The sealer's weight comes down its cabinet's front and rear walls, but its feet stand further in, under a floor of 2.28 mm sheet. Design the piece that lies on this floor and leads the weight to one front and one rear foot.

Measure from the floor's upper face, midway between the two feet. The feet are at y ±103 mm, each with an M5 screw that reaches 6.1 mm above the floor. The walls' inner faces are at y ±127.7 mm, with a 2 mm bend radius at the floor. There is room for x ±21 mm, and 7 mm of height under the electrics plate.

The machine weighs up to 45 kg. On an uneven bench two diagonal feet may carry it all, so allow 45 x 9.81 / 2 = 221 N a foot. It stays indoors. We need 600 a year.

Each foot stands 25 mm inside the wall that loads it, so the piece works in bending. A 30 mm strip of the floor alone, less its 5.5 mm screw hole, would see 221 x 25 / (24.5 x 2.28² / 6) = 260 MPa, too much for soft sheet.

I lay a flat bar of S235 on it, 30 x 6.35 mm. At its 5 mm threaded hole the stress is 221 x 25 / (25 x 6.35² / 6) = 33 MPa. The thickness also gives the M5 screws nearly eight turns of thread, where the floor would give three. The screws end just below its upper face.

The bar is 250 mm long, so its ends stop 2.7 mm short of the walls and clear the bend radius. It is cut from plate, then drilled and tapped in a jig, which sets the feet's spacing. It is welded into the cabinet and powder coated with it.

The model, in CadQuery:

```python
"""Foot bar. Lies on the floor from wall to wall, and is tapped for two feet."""

import cadquery as cq

SIDES = (-1, 1)
FOOT_Y = 103
FOOT_BAR_W, FOOT_BAR_L, FOOT_BAR_T = 30, 250, 6.35  # leads the weight from the front and rear walls to the feet
SHEET_CORNER = 2

result = (
    cq.Workplane("XY")
    .box(FOOT_BAR_W, FOOT_BAR_L, FOOT_BAR_T, centered=(True, True, False))
    .edges("|Z")
    .fillet(SHEET_CORNER)
    .faces(">Z")
    .workplane(origin=(0, 0, FOOT_BAR_T))
    .pushPoints([(0, s * FOOT_Y) for s in SIDES])
    .hole(5)
)
```
